Ball bearings at 400,000 rpm must run without play, so a dental turbine needs a light axial push of 2 to 5 N on its rear bearing. The part surrounds that bearing's 6.35 mm outer ring. It pushes forward on the rear face of a 7.5 mm flange and backs on a flat washer, 8.4 mm across. With the handpiece's cap screwed down, the two faces are 0.32 ± 0.05 mm apart. The chamber's bore is 8.8 mm. Nothing here rotates, but the part meets oil and repeated steam at 134 °C. Annual need: 10,000.

With 0.32 mm of height, a coil spring has no room. A ring of strip bowed once does: its crest bears on the flange and its two ends on the flat washer.

I use hard stainless 301, 0.15 mm thick, on a 15 mm radius. Over 8.4 mm that gives a bow of 0.6 mm and a free height of 0.75 mm, so the cap squeezes it by 0.43 mm. I estimate 6 N/mm, hence about 2.6 N, and 2.3 to 2.9 N over the gap's tolerance. That is to be measured. Stiffness goes with the cube of thickness, so 0.1 mm strip would give under 1 N.

The bore is 6.5 mm, which slides freely on the bearing. The washer is pierced and blanked flat, then bent round a tighter mandrel, from which it springs back to its bow.

The model, in CadQuery:

```python
"""Spring washer. Bowed once, with its crest on z = 0. The handpiece's cap flattens it to preload the bearings."""

import cadquery as cq

WASHER_D = 8.4
WASHER_BORE = 6.5
BOW_T = 0.15
BOW_R = 15

blank = (
    cq.Workplane("XY", origin=(0, 0, -BOW_R / 2))
    .circle(WASHER_D / 2)
    .circle(WASHER_BORE / 2)
    .extrude(BOW_R)
)

result = (
    cq.Workplane("XZ", origin=(0, WASHER_D, -BOW_R - BOW_T))
    .circle(BOW_R + BOW_T)
    .circle(BOW_R)
    .extrude(2 * WASHER_D)
    .intersect(blank)
)
```
